Between the nose and the dry hull of an underwater vehicle lies a flooded bay with a vertical thruster duct. This piece is the lower half of the bay's skin. Datum: the nose's rear edge on the axis, z aft; angles from starboard, upward.
- It continues a skin 230 across, from z 0 to the next section at z 172, and meets the upper half at the horizontal middle plane.
- It rests on rims of radius 111.95 at z 0 to 6 and z 160 to 172.
- Inside straps of outside radius 112 run along both side seams, with M3 threads at -6° and 186°, z 18, 83 and 148. The rear rim has M3 threads at the same angles, z 166.
- The duct, 120 across, points straight down at z 71 and must pass through.
- The crew must be able to part the two halves with a blade.
- No pressure difference; handling knocks only.
- 40 a year.

The skin carries no pressure, so 3 mm ABS sheet is stiff enough and matches the step from the rims to the 230 outside. The sheet is cut flat and formed hot round a cylinder. The form is simple, which suits 40 a year.

All edges stop 0.25 mm short of their seams so that the piece drops in without filing. The duct's opening is 124 across at the skin, 2 mm clear of the duct. Its edge stands square to the curved sheet, which leaves 0.4 mm at the sheet's inner edge on either side of the duct.

Eight M3 screws hold it: three along each side strap and two in the rear rim. They are countersunk to leave the skin smooth, with about 1.3 mm of sheet under each head. The front edge only rests on its rim. Near the rear of each side seam a notch, 4 mm long and about 2 mm deep, takes the blade.

The model, in FreeCAD:

```python
"""Lower cover.

The origin is on the axis at the duct, z 71 in the brief. Stations run aft, and the brief's datum is station 256.
"""

import math
import FreeCAD as App
import Part
from FreeCAD import Vector

HULL_R = 115
HEAD_SEAM = 256
TUNNEL_SEAM = 428
TUNNEL_STATION = 327
MOUTH_R = 62
COVER_T, COVER_GAP, PRY_NOTCH = 3, 0.25, (1.1, 421, 425)  # a blade in the notch parts the covers: its angle and stations
COVER_SCREWS = [(-6, 274), (-6, 339), (-6, 404), (3, 269), (3, 409)]  # angle, station
RIM_ANGLES, RIM_SCREW = (5, 44, 136, 175, 186, 354), 422
CLEAR = {3: 3.4, 4: 4.5, 5: 5.5, 6: 6.6}  # ISO 273, medium
X, Y, Z = Vector(1, 0, 0), Vector(0, 1, 0), Vector(0, 0, 1)
DECK = App.Placement(Vector(0, 0, 0), App.Rotation(Z, X, Y, "ZXY"))  # x aft, y to starboard, z up
STARBOARD = App.Rotation(Y, 90)


def radial(angle, z, r=HULL_R):
    """A place on a cylinder about Z, looking outward."""
    return App.Placement(Vector(0, 0, 0), App.Rotation(Z, angle)) * App.Placement(Vector(r, 0, z), STARBOARD)


def rolled(r, thickness, angles, z0, z1):
    """A strip of sheet rolled about Z on the inside radius r."""
    base = Vector(0, 0, z0)
    sector = Part.makeCylinder(r + thickness, z1 - z0, base, Z, angles[1] - angles[0])
    strip = sector.cut(Part.makeCylinder(r, z1 - z0, base, Z))
    strip.rotate(Vector(0, 0, 0), Z, angles[0])
    return strip


def drilled(places, d, depth, above=0.2):
    drill = Part.makeCylinder(d / 2, depth + above, Vector(0, 0, -depth))
    return [drill.transformed(place.toMatrix()) for place in places]


def countersunk(places, d, depth):
    """For ISO 10642 heads."""
    height = 1.12 * d - 0.5
    head = Part.makeCone(1, 1.12 * d + 0.5, height, Vector(0, 0, 0.5 - height))
    return drilled(places, CLEAR[d], depth) + [head.transformed(place.toMatrix()) for place in places]


MOUTH_SLOPE = math.tan(math.asin(MOUTH_R / HULL_R))


def cover_screws(way):
    """Angle and station of the screws in the upper (1) or lower (-1) cover."""
    spots = COVER_SCREWS + [(180 - a, z) for a, z in COVER_SCREWS] + [(a, RIM_SCREW) for a in RIM_ANGLES]
    return [(a, z) for a, z in spots if way * math.sin(math.radians(a)) > 0]


def cover_span(way):
    gap = math.degrees(COVER_GAP / HULL_R)
    return (90 - 90 * way + gap, 270 - 90 * way - gap), HEAD_SEAM + COVER_GAP - TUNNEL_STATION, TUNNEL_SEAM - COVER_GAP - TUNNEL_STATION


way = -1

part = rolled(HULL_R - COVER_T, COVER_T, *cover_span(way))

sections = []
for height in (80, 120):  # the mouth's edge stands square to the sheet
    circle = Part.Circle(Vector(0, 0, way * height), Z, MOUTH_R).toShape()
    stretch = App.Matrix()
    stretch.scale(1, height * MOUTH_SLOPE / MOUTH_R, 1)
    sections.append(Part.Wire(circle.transformGeometry(stretch).Edges))
mouth = Part.makeLoft(sections, True, True)
part = part.cut(mouth.transformed(DECK.toMatrix()))

for seam in (0, 180):
    notch = rolled(HULL_R - 2 * COVER_T, 3 * COVER_T, (seam - PRY_NOTCH[0], seam + PRY_NOTCH[0]), *(z - TUNNEL_STATION for z in PRY_NOTCH[1:]))
    part = part.cut(notch)

for tool in countersunk([radial(a, z - TUNNEL_STATION) for a, z in cover_screws(way)], 3, COVER_T + 1):
    part = part.cut(tool)

result = part
Part.show(result)
```
